- Job: stop the rear wall of a flat vacuum body from bowing beside the drive shaft, where a tilt would upset the shaft.
- Datum: the shaft axis and the wall's outer face; y runs across the body.
- Wall: stainless 304, 4.76 mm thick, ending at y = 139.5. Inside, an edge bar supports it from y = 130.3 outwards.
- A round boss, 95 mm across and 12.7 mm high, stands on the wall about the shaft axis.
- Load: 1 bar on the outside of the wall, which spans 196.6 mm between its edge bars.
- Room: 24 mm above the wall, below the drive.
- The body is baked at 150 °C.
- 300 a year.

The wall needs depth only along one line, from the boss to the edge bar. A rib of 304, the wall's own material, expands with it during brazing and baking.

I use 31.75 x 12.7 mm bar. With the wall it makes a section 17.46 mm deep. Where it lies, the bending stiffness rises by (17.46/4.76)³, about 49 times. Its top is level with the boss.

The inner end is milled to a 47.7 mm radius, which leaves 0.2 mm round the boss. The outer end reaches y = 138, so it overlaps the edge bar by 7.7 mm and hands its load to the bar instead of to unsupported wall. The upper edge there has a 6 mm bevel. The underside stays flat and plain for the furnace braze.

The part in OpenSCAD (millimetres):

```openscad
// Short stiffener.

$fn = 360;

STIFF_W = 31.75;
STIFF_T = 12.7;
STIFF_REACH = 106;
STIFF_BEVEL = 6;
FIT_UP = 0.2;
SHAFT_Y = -32;
BOSS_D = 95;

eps = 0.01;

// About the boss, against which it ends.
module short_stiffener_outline() {
    difference() {
        translate([-STIFF_W / 2, 0])
            square([STIFF_W, STIFF_REACH - SHAFT_Y]);
        circle(r = BOSS_D / 2 + FIT_UP);
    }
}

// Bevel across the top edge of the far end.
module bevel_cutter() {
    translate([0, STIFF_REACH - SHAFT_Y, STIFF_T])
        rotate([90, 0, 90])
            linear_extrude(STIFF_W + 2 * eps, center = true)
                polygon([
                    [-STIFF_BEVEL - eps, eps],
                    [eps, -STIFF_BEVEL - eps],
                    [eps, eps]
                ]);
}

difference() {
    linear_extrude(STIFF_T) short_stiffener_outline();
    bevel_cutter();
}
```
